A 37 kg battery slides into a floor scrubber from behind. It needs a seat and a front stop on the flat chassis plate.

- Battery: 300 mm wide, 160 mm deep, 348 mm high, in a steel case. Its lower front edge is rounded to 8 mm.
- When home, its underside is 6 mm above the chassis plate, to suit the fastening behind it.
- The bay is 310 mm wide. Ahead of the battery 7 mm is free; then hoses pass through the plate.
- Allow for a stop at 4 m/s², which gives 148 N forward at mid height.
- The chassis plate is 8 mm mild steel, welded and painted; it has no slot or edge that locates the part.
- Damp surroundings.
- 300 a year.

Seat and stop can be one piece: an L of 6 mm S235, laser-cut with a single bend. The 6 mm foot sets the battery's height directly.

The inside bend radius is 6 mm, less than the battery's 8 mm edge, so the case reaches the upright before it rides up on the bend. The foot is 150 mm long and carries all but the last 16 mm or so of the battery's depth. The L is 270 mm wide, well inside the bay.

The upright is 244 mm high and so passes the battery's mid height. In a hard stop it bends at 148 × 174 / (270 × 6²/6) = 16 MPa.

Two 10 mm holes in the foot, 200 mm apart, take pins that place the part on the chassis plate for welding.

The model, in CadQuery:

```python
"""Battery cradle."""

import cadquery as cq

TRAY_T, TRAY_L, TRAY_H = 6, 270, 244
CRADLE_PINS = [(s * 100, 80) for s in (1, -1)]
JIG_D = 10
SIDE = "YZ"


def angle_section(foot, back, t):
    """About its outer corner, bent to an inside radius of its thickness."""
    return (
        cq.Workplane(SIDE)
        .moveTo(-foot, 0)
        .lineTo(-2 * t, 0)
        .tangentArcPoint((0, 2 * t), relative=False)
        .lineTo(0, back)
        .lineTo(-t, back)
        .lineTo(-t, 2 * t)
        .tangentArcPoint((-2 * t, t), relative=False)
        .lineTo(-foot, t)
        .close()
    )


CRADLE_FOOT = 150

cradle = (
    angle_section(CRADLE_FOOT, TRAY_H, TRAY_T)
    .extrude(TRAY_L / 2, both=True)
    .copyWorkplane(cq.Workplane("XY", origin=(0, 0, TRAY_T)))
    .pushPoints([(x, -y) for x, y in CRADLE_PINS])
    .hole(JIG_D, TRAY_T)
)

result = cradle
```
